Right end piece of an air-floated gantry, 12 a year. It accelerates at 1.5 g, so mass counts. Datum: gantry middle on the granite; x right, y back, h up.

- Beams butt on x 495, y ±205–305, h 20–132: M8 at y ±235, ±275, h 45, 100; 8 mm dowels y ±255, h 72.
- Guide flexure, 70 x 60, seats on x 561, y 0, h 65: M5 at ±24, ±18, screwed from inside. Nuts at y ±70, h 57 need a 28 mm socket way.
- Buffer M25x1.5, y 0, h 116: 7.1 kN.
- Top, h 132, (x, y): M6 (544; −155, −95, 25, 85), (521; 244, 282), (580, 244); dowels (580; −145, 75); M5 (555 and 585, −285); M4 (576, 207), and for earth lugs (508, 185), (555, 140); hose tie (521, −276).
- Front, y −305, (x, h): M6 (553; 52, 95), (586, 52).
- Rear, y 305: M8 (583; 80, 100), (548, 90); 5.4 kN.

Stay inside x 597.

Parts bolt on from five sides, and there are only twelve a year, so the slider is milled from solid 6061 and anodised. The coat is masked under the two earth lugs, because it insulates. The block is 100 x 610 x 112 mm and would weigh 18 kg. Four pockets, open toward the outside, bring it to about 9 kg.

What stays is where the screws are: a 16 mm wall against the beams, a 14 mm top for the M6 threads, 12 mm ends tapped through, and 10 mm ribs and floor. The middle 102 mm stays thick. It holds the buffer in 25 mm of thread at the inner face, and a recess of 80 x 70 mm lets the flexure sit inside the slider with 5 mm free at its sides and 2.5 mm at its corners, where the recess has a radius of 11 mm.

The beam dowels have slip holes of 8.03 mm, so the slider can be drawn off. Behind its thread the buffer has a 27 mm clearance bore, with only 2.5 mm of metal above it and toward the recess. The thread takes the blow, not that skin.

The model, in CadQuery:

```python
"""Right slider. Drawn from the brief's datum, then moved: the result's origin is the brief's x 545, y 0, h 20."""

import math
import cadquery as cq

X_BUFFER_D = 25
X_BUFFER_H = 116
BEAM_Y = (205, 305)
BEAM_H = (20, 132)
SLIDER_X, SLIDER_WALL = (495, 595), 16
DOWEL_PRESS = 7.98
DOWEL_SLIP = 8.03
GUIDE_X = (597, 630)
GUIDE_H = 65
GUIDE_T = 60
GUIDE_PAD_Y, GUIDE_PAD_H = 70, 57  # the nuts on either side of the flexure
FLEXURE_L = 36
FLEXURE_W = 70
END_PLATE_T = 12
SADDLE_X = (524, 744)
SADDLE_Y = -35
ARM_X = (545, 745)
ARM_Y = -285
STOP_T = 25
SHELF_T = 8
METRIC = {4: (0.7, 4.5, 7, 8, 3), 5: (0.8, 5.5, 8.5, 10, 4), 6: (1, 6.6, 10, 11, 5)}
POINT = 0.5 / math.tan(math.radians(59))
TIE_HOLE_D = 4.5
TIE_SPAN = 10
LUG_THICK = 1
LOCK_WASHER_T = 0.5


def mid(pair):
    return (pair[0] + pair[1]) / 2


def span(pair):
    return pair[1] - pair[0]


def about(size, middle=0):
    return middle - size / 2, middle + size / 2


def grid(us, vs):
    return [(u, v) for u in us for v in vs]


def block(x, y, z):
    return cq.Workplane("XY", origin=(x[0], y[0], z[0])).box(span(x), span(y), span(z), centered=False)


def pocket(x, y, z, radius):
    return block(x, y, z).edges("|X").fillet(radius)


def bore_x(x, places, d):
    """Holes along x, at places given as (y, z)."""
    return cq.Workplane("YZ", origin=(x[0], 0, 0)).pushPoints(places).circle(d / 2).extrude(span(x))


def sink(body, places, profile):
    """Turned holes in the top face, at places given as (x, y)."""
    tool = cq.Workplane("XZ").polyline(profile).close().revolve(360, (0, 0), (0, 1))
    for x, y in places:
        body = body.cut(tool.translate((x, y, BEAM_H[1])))
    return body


def drill(body, places, d, depth):
    """A blind hole that ends in the drill's point."""
    return sink(body, places, [(0, 0), (d / 2, 0), (d / 2, -depth), (0, -depth - POINT * d)])


def core(d):
    """The tapping drill."""
    return math.ceil(round(10 * (d - METRIC[d][0]), 3)) / 10


def run_on(d, depth):
    return depth + math.ceil(2 * METRIC[d][0])


def thread(body, places, d, length, grip):
    """A blind thread, with the core drill run on past it."""
    depth = math.ceil(length - grip + 1.5 * METRIC[d][0])
    drilled, r = run_on(d, depth), core(d) / 2
    return sink(body, places, [
        (0, 0), (d / 2, 0), (d / 2, -depth), (r, -depth), (r, -drilled), (0, -drilled - POINT * 2 * r),
    ])


SLIDER_TIE_AT, LEAD_TIE_AT = (SLIDER_X[0] + 26, -276), (SLIDER_X[1] - 19, 207)
BEAM_SCREWS_AT = grid((-275, -235, 235, 275), (45, 100))
BEAM_DOWELS_AT = grid(about(2 * mid(BEAM_Y)), [72])
FLEXURE_SCREWS_AT, FLEXURE_GRIP = grid(about(48), about(36, GUIDE_H)), 56.5
END_PLATE_SCREWS_AT = [(553, 95), (553, 52), (586, 52)]
SADDLE_SCREWS_AT = grid([SADDLE_X[0] + 20], [*about(120, SADDLE_Y), *about(240, SADDLE_Y)])
SADDLE_DOWELS_AT = grid([SLIDER_X[1] - 15], about(220, SADDLE_Y))  # take the Y motor's moment
ARM_SCREWS_AT = grid(about(30, mid((ARM_X[0], SLIDER_X[1]))), [ARM_Y])
LUG_SCREWS_AT = [(583, 100), (583, 80), (548, 90)]
SHELF_SCREWS_AT = [(521, 244), (521, 282), (580, 244)]
SLIDER_EARTH_AT = [(508, 185), (555, 140)]  # threads for the earth lugs

inside, walls = (SLIDER_X[0] + SLIDER_WALL, SLIDER_X[1]), (BEAM_H[0] + 10, BEAM_H[1] - 14)
wall = (SLIDER_X[0], inside[0])
flexure_x = GUIDE_X[0] - FLEXURE_L
flexure_seat = flexure_x - FLEXURE_GRIP
buffer_seat = SLIDER_X[0] + STOP_T

part = block(SLIDER_X, about(2 * BEAM_Y[1]), BEAM_H)
for s in (-1, 1):  # pockets, open toward the outside
    part = part.cut(pocket(inside, about(76, s * mid(BEAM_Y)), walls, 11))
    part = part.cut(pocket(inside, about(156, s * 129), walls, 11))
part = part.cut(pocket((flexure_x, SLIDER_X[1]), about(FLEXURE_W + 10), about(GUIDE_T + 10, GUIDE_H), 11))

part = (
    part
    .cut(bore_x(wall, BEAM_SCREWS_AT, 9))
    .cut(bore_x(wall, BEAM_DOWELS_AT, DOWEL_SLIP))
    .cut(bore_x(wall, grid(about(2 * GUIDE_PAD_Y), [GUIDE_PAD_H]), 28))  # a socket reaches the guide pads' nuts
    .cut(bore_x((flexure_seat, flexure_x), FLEXURE_SCREWS_AT, METRIC[5][1]))
    .cut(bore_x((flexure_seat - 10, flexure_seat), FLEXURE_SCREWS_AT, METRIC[5][3]))
    .cut(bore_x((SLIDER_X[0], buffer_seat), [(0, X_BUFFER_H)], X_BUFFER_D))
    .cut(bore_x((buffer_seat, SLIDER_X[1]), [(0, X_BUFFER_H)], X_BUFFER_D + 2))
)

# threads through the end walls
part = part.cut(
    cq.Workplane("XZ", origin=(0, -BEAM_Y[1], 0)).pushPoints(END_PLATE_SCREWS_AT).circle(6 / 2).extrude(-12)
)
part = part.cut(
    cq.Workplane("XZ", origin=(0, BEAM_Y[1], 0)).pushPoints(LUG_SCREWS_AT).circle(8 / 2).extrude(12)
)

# holes in the top
part = thread(part, SADDLE_SCREWS_AT, 6, 35, 23)
part = drill(part, SADDLE_DOWELS_AT, DOWEL_PRESS, 10)
part = thread(part, SHELF_SCREWS_AT, 6, 20, SHELF_T)
part = thread(part, ARM_SCREWS_AT, 5, 30, 21)
part = thread(part, [LEAD_TIE_AT], 4, 10, 3)
part = thread(part, SLIDER_EARTH_AT, 4, 8, LUG_THICK + LOCK_WASHER_T)
part = part.cut(
    cq.Workplane("XY", origin=(0, 0, BEAM_H[1]))
    .pushPoints(grid(about(TIE_SPAN, SLIDER_TIE_AT[0]), [SLIDER_TIE_AT[1]]))
    .circle(TIE_HOLE_D / 2)
    .extrude(walls[1] - BEAM_H[1])
)

result = part.translate((-mid(SLIDER_X), 0, -BEAM_H[0]))
```
